- Lower half of a box at a robot's foot, in which users put terminals for their tool cables.
- Datum: top of the connection box that it stands on, at the tray's middle; x forward, y left, z up.
- It is screwed down by four M6 from above, into nuts at x −59 and 51, y ±200.
- A separate hood forms the top and both sides. It is 498 mm wide inside, and its top rests on the tray at z 117, held by four M6 from above at x ±77, y ±215.
- The hood slides on from behind. Nuts on its side walls stand 4 mm inwards.
- Length along x: no more than 210 mm.
- Light load: terminals, cables and a hose bracket of about 10 kg hung on the hood. Indoor, dusty, some splashes.
- 1,000 a year.

The hood brings top and sides, so the tray needs only a floor, a front and a rear wall. That is one strip of 3 mm mild steel with four parallel bends: no welding. Only its side edges, the floor's included, need a seal against the hood.

The walls rise 117 mm and fold inwards by 32 mm at the top. These two ledges carry the hood and hold its four clinch nuts, since M6 threads in 3 mm sheet would strip. They also stiffen the walls, while the middle stays open for work on the terminals.

The tray is 488 mm wide. That leaves 5 mm at each side, so the hood's 4 mm nuts pass as it slides on. Along x it measures 198 mm.

Left open, those gaps would let dust and splashes reach the terminals through 5 mm slots up all four wall edges. So the hood's designer is asked to line its side walls with soft closed-cell foam, 6 mm thick and cut out round the nuts. The tray's edges then press 1 mm into it.

Four 6.6 mm holes in the floor take the fixing screws, which are reached from above before the hood goes on.

The hood closes the top and sides, so the cables come in through the rear wall. It has four 32.5 mm holes for M32 cable glands, at y 30, 90, 150 and 210, z 55. They keep to the left because the hose bracket's supply hoses hang about 70 mm behind the wall on the right, too near for a gland and its cable's bend. The cables hang straight down while the hood slides on over them. Then they are led off to the left, so that none is left hanging before the brake buttons on the connection box. Unused holes get blanking plugs.

Without an earth, a loose power core could make the box live. So an M6 clinch stud is pressed into a 6 mm hole in the front wall, at y 0, z 55, with its thread inwards and bare metal round it. It is wired to the protective earth of the tool's supply. Toothed washers under the hood's four screws then earth the hood too.

The part in build123d (millimetres):

```python
"""Process tray. The origin is the robot's: on its first axis, at the underside of its base. The brief's datum lies at x -501, y 0, z 215."""

import math
from typing import NamedTuple
from build123d import *

O, X, Y, Z = Vector(0, 0, 0), Vector(1, 0, 0), Vector(0, 1, 0), Vector(0, 0, 1)
STOCK = 3
LEAD_IN = 0.8
PITCH = {3: 0.5, 4: 0.7, 5: 0.8, 6: 1, 8: 1.25, 10: 1.5, 12: 1.75, 16: 2, 20: 2.5, 24: 3}
CLEARANCE = {3: 3.4, 4: 4.5, 5: 5.5, 6: 6.6, 8: 9, 10: 11, 12: 13.5, 16: 17.5}
GROOVE_WIDTH = 2.5
GROOVE_DEPTH = 1.6
CLINCH_NUTS = {6: (8.7, 0.9, 11, 4), 8: (10.5, 1.4, 12.7, 5.5)}  # shank, its length, body, its height
TUNNEL_TOP = 212
BOX_Y = 252
BOX_SHEET = 3
PROCESS_BOX = (-600, -402, 335)  # from x, to x, top


def side(y):
    """The plane at y; its sketch axes are x and z, and it faces -y."""
    return Plane.XZ.offset(-y)


def across(x):
    """The plane at x; its sketch axes are y and z."""
    return Plane.YZ.offset(x)


def facing(at, way):
    return Plane(origin=at, x_dir=Y if abs(way.X) > 0.1 else X, z_dir=way)


def place(at, way, x_way=None):
    return (Plane(origin=at, x_dir=x_way, z_dir=way) if x_way else facing(at, way)).location


def polar(r, angle):
    return r * math.cos(math.radians(angle)), r * math.sin(math.radians(angle))


def outline(corners):
    """A face from corners (u, v) or (u, v, radius)."""
    turn = sum(a[0] * b[1] - a[1] * b[0] for a, b in zip(corners, [*corners[1:], corners[0]]))
    with BuildSketch() as sketch:
        Polygon(*[c[:2] for c in (corners if turn > 0 else corners[::-1])], align=None)
        for u, v, *r in corners:
            if r:
                fillet(sketch.vertices().sort_by_distance((u, v, 0))[0], r[0])
    return sketch.face()


def belt_ways(circles):
    """The angle at which a belt leaves each circle."""
    return [math.degrees(math.atan2(b[1] - a[1], b[0] - a[0]) - math.acos((a[2] - b[2]) / math.dist(a[:2], b[:2])))
            for a, b in zip(circles, [*circles[1:], circles[0]])]


def belt(*circles, inset=0.0):
    """The face inside a belt that runs anticlockwise round circles (u, v, radius)."""
    circles = [(u, v, r - inset) for u, v, r in circles]
    ways = belt_ways(circles)
    on = lambda c, angle: Vector(*c[:2]) + Vector(*polar(c[2], angle))
    with BuildSketch() as sketch:
        with BuildLine():
            for k, c in enumerate(circles):
                ThreePointArc(on(c, ways[k - 1]), on(c, ways[k - 1] + (ways[k] - ways[k - 1]) % 360 / 2), on(c, ways[k]))
                Line(on(c, ways[k]), on(circles[(k + 1) % len(circles)], ways[k]))
        make_face()
    return sketch.face()


def oblong(u0, u1, v0, v1, r=0):
    return outline([(u, v, r) if r else (u, v) for u, v in ((u0, v0), (u1, v0), (u1, v1), (u0, v1))])


def prism(face, plane, height, draft=0.0, edge=0.0):
    """An extrusion from a plane, with draft and a rounded far edge."""
    way = plane.z_dir * math.copysign(1, height)
    start = plane * face
    with BuildPart() as part:
        extrude(start if start.normal_at().dot(way) > 0 else -start, abs(height), taper=draft)
        if edge:
            fillet(part.faces().sort_by(Axis(plane.origin, way))[-1].edges(), edge)
    return part.part


def turned(profile, at=O, way=Z):
    """A body of revolution from corners (radius, length) or (radius, length, fillet)."""
    axes = facing(at, way)
    with BuildPart() as part:
        revolve(Plane(origin=at, x_dir=axes.x_dir, z_dir=-axes.y_dir) * outline(profile), Axis(at, way))
    return part.part


def sleeve(d, bore, z0, z1, at=O, way=Z):
    return turned([(bore / 2, z0), (d / 2, z0), (d / 2, z1), (bore / 2, z1)], at, way)


def tap_drill(cut):
    """Diameter and depth of the hole under a thread."""
    pitch = cut.pitch or PITCH[cut.d]
    return round(cut.d - pitch + 0.01, 1), cut.depth + (cut.inner or 3 * pitch)


def removed(cut):
    """The solids that a feature takes away."""
    if cut.kind == "groove":
        if len(cut.circles) == 1:
            return [sleeve(*(2 * cut.circles[0][2] + s * GROOVE_WIDTH for s in (1, -1)), -GROOVE_DEPTH, 0, cut.at, cut.way)]
        outer, inner = (belt(*cut.circles, inset=cut.inset + s * GROOVE_WIDTH / 2) for s in (-1, 1))
        return [prism((outer - inner).face(), facing(cut.at, cut.way), -GROOVE_DEPTH)]
    r, deep, over = cut.d / 2, -cut.depth, 2 * STOCK
    if cut.kind == "skim":
        axes = facing(cut.spots[0], cut.way)
        path = [axes.to_local_coords(p) for p in cut.spots]
        return [prism(belt((a.X, a.Y, r), (b.X, b.Y, r)), axes, cut.depth) for a, b in zip(path, path[1:])]
    if cut.kind == "land":
        profile = [(0, 0), (r, 0), (r, cut.depth), (0, cut.depth)]
    elif cut.kind == "seat":
        profile = [(0, deep), (r, deep), (r, -LEAD_IN), (r + LEAD_IN, 0), (0, 0)]
    elif cut.kind == "spigot":
        profile = [(r, 0), (r + over, 0), (r + over, cut.depth), (r - LEAD_IN, cut.depth), (r, cut.depth - LEAD_IN)]
    elif cut.kind == "tap":
        core, hole = tap_drill(cut)
        profile = [(0, -hole), (core / 2, -hole), (core / 2, deep), (r, deep), (r, over), (0, over)]
    else:
        profile = [(0, deep - 0.6 * (r - 0.1) * (cut.kind == "ream")), (r, deep), (r, over), (0, over)]
    tool = turned(profile)
    return [place(spot, cut.way) * tool for spot in cut.spots]


def machine(cuts):
    """Takes the features out of the part that is being built."""
    for kinds in (("land", "skim"), ("seat", "spigot", "drill", "sink", "ream", "tap"), ("groove",)):
        if tools := [solid for cut in cuts if cut.kind in kinds for solid in removed(cut)]:
            add(tools, mode=Mode.SUBTRACT)


class Sheet(NamedTuple):
    """A piece with parallel bends. path: corners of one face, in the plane; the metal lies to its left.
    edges: for each leg, stations (share of its flat length, from, to) along the plane's normal.
    holes: (spot, d) or (spot, length along the leg, width)."""
    t: float
    plane: Plane
    path: list
    edges: list
    holes: list = []
    threads: list = []


def legs(sheet):
    """Each flat leg: where it starts, its direction, its length, and the bend that follows (inside radius 1.5 t)."""
    corners = [Vector(*p) for p in sheet.path]
    ways = [(b - a).normalized() for a, b in zip(corners, corners[1:])]
    bends = [0, *(math.degrees(math.atan2(a.cross(b).Z, a.dot(b))) for a, b in zip(ways, ways[1:])), 0]
    back = [sheet.t * (2.5 if a > 0 else 1.5) * math.tan(math.radians(abs(a) / 2)) for a in bends]
    return [(corners[k] + way * back[k], way, (corners[k + 1] - corners[k]).length - back[k] - back[k + 1], bends[k + 1]) for k, way in enumerate(ways)]


def square(w0, w1):
    return [(0, w0, w1), (1, w0, w1)]


def leg_planes(sheet):
    """For each leg a plane on the path's face: x along the leg, z into the metal, y against the sheet's plane's normal."""
    world = sheet.plane.from_local_coords
    return [Plane(origin=world(start), x_dir=world(way) - world(O), z_dir=world(Z.cross(way)) - world(O)) for start, way, _, _ in legs(sheet)]


def leg_holes(sheet, plane, length):
    spots = [(plane.to_local_coords(Vector(spot)), size) for spot, *size in sheet.holes]
    return [(p.X, p.Y, *size) for p, size in spots if -0.1 < p.Z < sheet.t + 0.1 and 0 < p.X < length]


BOX_TOP = TUNNEL_TOP + BOX_SHEET
BOX_IN = BOX_Y - BOX_SHEET
TRAY_SPOTS = [Vector(x, y, BOX_TOP) for x in (-560, -450) for y in (-200, 200)]
HOOD_SPOTS = [Vector(x, y, PROCESS_BOX[2] - BOX_SHEET) for x in (PROCESS_BOX[0] + 22, PROCESS_BOX[1] - 22) for y in (-215, 215)]
GLAND_HOLE, GLAND_SPOTS = 32.5, [Vector(PROCESS_BOX[0], y, BOX_TOP + 55) for y in (30, 90, 150, 210)]  # M32, clear of the supply hoses on the right
EARTH_HOLE, EARTH_SPOT = 6, Vector(PROCESS_BOX[1], 0, BOX_TOP + 55)  # for an M6 clinch stud; no paint round it


def clear(spots, m):
    return [(spot, CLEARANCE[m]) for spot in spots]


def clinched(spots, m):
    return [(spot, CLINCH_NUTS[m][0]) for spot in spots]


TRAY_TOP = PROCESS_BOX[2] - BOX_SHEET
PROCESS_TRAY = Sheet(BOX_SHEET, side(0), [(PROCESS_BOX[0] + 32, TRAY_TOP), (PROCESS_BOX[0], TRAY_TOP), (PROCESS_BOX[0], BOX_TOP), (PROCESS_BOX[1], BOX_TOP),
                                          (PROCESS_BOX[1], TRAY_TOP), (PROCESS_BOX[1] - 32, TRAY_TOP)],
                     [square(5 - BOX_IN, BOX_IN - 5)] * 5,
                     clear(TRAY_SPOTS, 6) + clinched(HOOD_SPOTS, 6) + [(spot, GLAND_HOLE) for spot in GLAND_SPOTS] + [(EARTH_SPOT, EARTH_HOLE)])
sheet = PROCESS_TRAY

with BuildPart() as part:
    for (_, _, length, bend), plane, stations in zip(legs(sheet), leg_planes(sheet), sheet.edges):
        with BuildSketch(plane):
            add(outline([(s * length, -w1) for s, _, w1 in stations] + [(s * length, -w0) for s, w0, _ in stations[::-1]]))
            for u, v, *size in leg_holes(sheet, plane, length):
                with Locations((u, v)):
                    Circle(size[0] / 2, mode=Mode.SUBTRACT) if len(size) == 1 else Rectangle(*size, mode=Mode.SUBTRACT)
        extrude(amount=sheet.t)
        if bend:
            _, w0, w1 = stations[-1]
            centre = plane.from_local_coords((length, 0, sheet.t * (2.5 if bend > 0 else -1.5)))
            revolve(plane * (across(length) * oblong(-w1, -w0, 0, sheet.t)), Axis(centre, plane.y_dir * -bend), abs(bend))
    machine(sheet.threads)

result = part.part
```
